A cargo carrier's battery tub has an upright wall at each end, and the axle hinges on that wall. Datum: the wall's inner face, on the vehicle's centre line, at the tub's floor.

- Edges: floor sheet from x -280 to 280 at z 0; hull floor from x -450 to 450 at z 343; slanting tub plates join these corners. All are steel, and their seams must be watertight.
- Outside, two 20 mm hinge lugs stand upright at x ±152 to ±172, from z 9 to the top, with a level 8 mm steel plate between them at z 159 that also meets the wall. Their hinge axis is 110 mm out, at z 69.
- Inside, four 50 mm battery angles end against the wall at its foot.
- Worst blow: one lug pushes and the other pulls, up to 33 kN, square to the wall.
- The swinging axle leaves 20 mm of room outward from the inner face.
- Mud and salt water; 40 a year.

The neighbours set the outline, so the question is how a flat wall takes 33 kN square to its face. I use S355, which welds readily to the tub and lugs, and make the wall 6 mm thick. A plate's bending stiffness goes with the cube of its thickness, so 6 mm is eight times as stiff as 3 mm sheet. The extra thickness goes outward, where 20 mm are free, and the battery angles keep their length.

Along each lug the load shears two lines of plate: 33 kN / (2 x 334 x 6 mm) = 8 MPa. Bending between the lugs matters more, and should be checked by a load test on the first hull.

The wall is laser-cut as a plain trapezium, 560 mm wide below, 900 above and 343 high. It has no holes, so nothing needs sealing but the weld seams. It is painted with the welded hull.

CAD program (build123d, mm):

```python
"""Tub wall, lying on its inner face. The origin is the lower corner at the brief's x -280; x runs along the foot, y up the wall (the brief's z) and z outward."""

from build123d import *

PLATE = 3
WALL = 6
BELLY_Z = 311
WAIST_Z = 657
FLOOR_UNDER = WAIST_Z - PLATE
BELLY_X, TUB_X, TUB_SIDE_Y = 530, 700, 345
TUB_END_Y = 450
NOSE_X = 280


def inset(corners, by):
    """An anticlockwise outline whose edges (by number) are moved inward."""
    points = [Vector(*c) for c in corners]
    ways = [(b - a).normalized() for a, b in zip(points, points[1:] + points[:1])]
    starts = [p + Vector(-w.Y, w.X) * by.get(k, 0) for k, (p, w) in enumerate(zip(points, ways))]
    moved = [starts[k] + ways[k] * ((starts[k - 1] - starts[k]).cross(ways[k - 1]).Z / ways[k].cross(ways[k - 1]).Z) for k in range(len(points))]
    return [(p.X, p.Y) for p in moved]


def facet_plane(corners):
    """The inner face of a plate whose corners run anticlockwise, seen from outside."""
    first, second, last = Vector(corners[0]), Vector(corners[1]), Vector(corners[-1])
    return Plane(first, second - first, (second - first).cross(last - first))


def laid_flat(corners, by=None):
    plane = facet_plane(corners)
    return inset([tuple(plane.to_local_coords(Vector(c)))[:2] for c in corners], by or {})


TUB_END_X = NOSE_X + TUB_X - BELLY_X
TUB_SIDE = [(BELLY_X, -TUB_SIDE_Y, BELLY_Z), (BELLY_X, TUB_SIDE_Y, BELLY_Z), (TUB_X, TUB_SIDE_Y, FLOOR_UNDER), (TUB_X, -TUB_SIDE_Y, FLOOR_UNDER)]
TUB_FACET = [(NOSE_X, -TUB_END_Y, BELLY_Z), TUB_SIDE[0], TUB_SIDE[3], (TUB_END_X, -TUB_END_Y, FLOOR_UNDER)]
TUB_WALL = [(-NOSE_X, -TUB_END_Y, BELLY_Z), TUB_FACET[0], TUB_FACET[3], (-TUB_END_X, -TUB_END_Y, FLOOR_UNDER)]
corners = laid_flat(TUB_WALL)
thickness = WALL
holes = ()

with BuildPart() as piece:
    with BuildSketch():
        Polygon(*corners, align=None)
        for x, y, d in holes:
            with Locations((x, y)):
                Circle(d / 2, mode=Mode.SUBTRACT)
    extrude(amount=thickness)

result = piece.part
```
